Customers want to mark discs and caps from 25 to 55 mm across, held by their rims. For that our 80 mm chuck gets an exchange set of three jaws, and this is number one.

It slides radially in a slot 12 mm wide, between ribs 2.5 mm proud that span 3 to 10 mm below the chuck's face. A spiral ridge, running outward anticlockwise as seen looking at the chuck's face, drives it from below: pitch 5 mm, groove 2.7 mm wide, crest 12.8 mm and floor 15.8 mm under the face, wall radii 14.6 to 26.9 mm. With the inner end 8 mm from the axis, the groove's middle crosses the slot at 17 and 22 mm. Two teeth of each jaw bear fully while the inner end is 1 to 11 mm from the axis.

Expect about 4 kN on each jaw. Work should rest on a flat seat clear of the chuck's face. The jaw must be told apart from its two partners. We'll make 1,500 a year.

A disc held by its rim needs a seat under it and a wall outside it. So the jaw rises outward in steps: seats 4 and 10 mm above the chuck's face, with walls 10 and 20.5 mm from the inner end. Over 10 mm of travel the first wall holds 22 to 42 mm and the second 43 to 63 mm. Between 42 and 43 mm the jaws stand past their full bearing, so such parts are gripped lightly.

The walls are hollow, with radii of 22 and 32.5 mm, slightly more than the largest disc on each, so work touches in the middle. Grooves 0.7 mm deep give them bite.

Five curved teeth, 2.5 mm thick, run in the spiral, with flank radii of 14 and 29 mm that clear it everywhere. Grooves in the sides take the ribs, and one dot numbers the jaw. It is milled from 42CrMo4, hardened through and ground, for teeth too thin to carry a deep case.

CAD program (FreeCAD, mm):

```python
"""Spare jaw 1."""

import FreeCAD as App
import Part
from FreeCAD import Vector
from math import pi, radians, sqrt, tan

EDGE = 0.5  # chamfer of edges and lead-ins
DRILL_POINT, JIG_POINT = 140, 118  # carbide and HSS drills
JAW_SLOT_W = 12
RIB_TOP = 3
RIB_H = 7
RUN = 0.06  # running play on a diameter or width
DOT_D, DOT_DEPTH, DOT_PITCH = 2, 0.3, 3.5
SPIRAL_PITCH = 5
SPIRAL_START = 14.5
JAW_L, JAW_W, JAW_WEB, JAW_SOLE = 32, JAW_SLOT_W - RUN, 5, -12.5
JAW_GROOVE_PLAY = 0.1
JAW_STEPS, INSIDE_RISERS, OUTSIDE_RISERS = (4, 10, 16), (11.5, 22), (10, 20.5)
JAW_RISE = JAW_STEPS[1] - JAW_STEPS[0]
INSIDE_RISER_R, OUTSIDE_RISER_R = (12.5, 23), (22, 32.5)
NOSE_W, NOSE_L, NOSE_GROOVES, NOSE_GROOVE_DEPTH = 1.6, 3, (3.5, 8, 12.5), 1.5
SERRATIONS, SERRATION_W, SERRATION_DEPTH = (0, 3), 1.5, 0.7
JAW_TEETH, TOOTH_W, TOOTH_H, TOOTH_R = 5, 2.5, 3, (29, 14)  # inner and outer flank clear the spiral at every radius
JAW_OPEN = 8


def point_length(d, point=DRILL_POINT):
    """Length of a drill's point."""
    return d / 2 / tan(radians(point / 2))


def drilled_hole(d, depth, point=DRILL_POINT):
    """A blind hole from z = 0 down, with the drill's point."""
    tip = point_length(d, point)
    bore = Part.makeCylinder(d / 2, depth, Vector(0, 0, -depth))
    return bore.fuse(Part.makeCone(0, d / 2, tip, Vector(0, 0, -depth - tip)))


def upright_cylinder(radius, height, base):
    """A cylinder along Z with its seam on the -X side, clear of the jaw."""
    cylinder = Part.makeCylinder(radius, height)
    cylinder.Placement = App.Placement(base, App.Rotation(Vector(0, 0, 1), 180))
    return cylinder


def rim(part, radius, z):
    """The circular edges of that radius at that height."""
    return [e for e in part.Edges if isinstance(e.Curve, Part.Circle) and abs(e.Curve.Radius - radius) < 1e-3 and abs(e.CenterOfMass.z - z) < 1e-3]


def jaw_outline(z):
    corners = [(0, -NOSE_W / 2), (NOSE_L, -JAW_W / 2), (JAW_L, -JAW_W / 2), (JAW_L, JAW_W / 2), (NOSE_L, JAW_W / 2), (0, NOSE_W / 2)]
    points = [Vector(x, y, z) for x, y in corners]
    return Part.Face(Part.makePolygon(points + points[:1]))


def jaw_risers(inside):
    """Centre and radius of each gripping step, and the height that it rises from."""
    if inside:
        return [(x - r, r, z) for x, r, z in zip(INSIDE_RISERS, INSIDE_RISER_R, JAW_STEPS[1::-1])]
    return [(x - r, r, z) for x, r, z in zip(OUTSIDE_RISERS, OUTSIDE_RISER_R, JAW_STEPS)]


TOOTH_ASIDE = SPIRAL_PITCH / (2 * pi)  # the spiral's centre of curvature


def tooth_places(number):
    """Each jaw's teeth lie a third of a pitch further out."""
    return [SPIRAL_START - JAW_OPEN + SPIRAL_PITCH * (k + (number - 1) / 3 - 0.5) for k in range(JAW_TEETH)]


def jaw_teeth(number):
    """Crescents that run in the spiral's groove."""
    z = JAW_SOLE - TOOTH_H
    blank = jaw_outline(z).extrude(Vector(0, 0, TOOTH_H))
    teeth = []
    for x in tooth_places(number):
        outer = upright_cylinder(TOOTH_R[1], TOOTH_H, Vector(x + TOOTH_W / 2 - TOOTH_R[1], TOOTH_ASIDE, z))
        inner = upright_cylinder(TOOTH_R[0], TOOTH_H, Vector(x - TOOTH_W / 2 - TOOTH_R[0], TOOTH_ASIDE, z))
        teeth.append(blank.common(outer).cut(inner))
    return teeth


def jaw_dots(number):
    """On the floor of a guide groove, from its outer end."""
    turn = App.Rotation(Vector(1, 0, 0), -90)
    return [App.Placement(Vector(JAW_L - (dot + 1) * DOT_PITCH, JAW_WEB / 2, -RIB_TOP - RIB_H / 2), turn) for dot in range(number)]


number = 1
inside = False

part = jaw_outline(JAW_SOLE).extrude(Vector(0, 0, JAW_STEPS[-1] - JAW_SOLE))
for centre, radius, z in jaw_risers(inside):
    for deeper, low, high in [(0, 0, JAW_L), *[(SERRATION_DEPTH, at, SERRATION_W) for at in SERRATIONS]]:
        base = Vector(centre, 0, z + low)
        if inside:
            tool = Part.makeBox(2 * JAW_L, 2 * JAW_W, high, base - Vector(0, JAW_W, 0))
            tool = tool.cut(upright_cylinder(radius - deeper, high, base))
        else:
            tool = upright_cylinder(radius + deeper, high, base)
        part = part.cut(tool)
part = part.removeSplitter()
part = part.makeChamfer(EDGE, [e for _, radius, z in jaw_risers(inside) for e in rim(part, radius, z + JAW_RISE)])

# guide grooves
groove_h = RIB_H + JAW_GROOVE_PLAY
for y in (-JAW_WEB / 2 - JAW_W, JAW_WEB / 2):
    part = part.cut(Part.makeBox(2 * JAW_L, JAW_W, groove_h, Vector(-JAW_L, y, -RIB_TOP - RIB_H / 2 - groove_h / 2)))

for place in jaw_dots(number):
    part = part.cut(drilled_hole(DOT_D, DOT_DEPTH, JIG_POINT).transformed(place.toMatrix()))

if inside:
    side = NOSE_GROOVE_DEPTH * sqrt(2)
    for z in NOSE_GROOVES:
        groove = Part.makeBox(side, JAW_W, side, Vector(-side / 2, -JAW_W / 2, -side / 2))
        groove.rotate(Vector(0, 0, 0), Vector(0, 1, 0), 45)
        groove.translate(Vector(0, 0, z))
        part = part.cut(groove)

result = part.multiFuse(jaw_teeth(number)).removeSplitter()
Part.show(result)
```
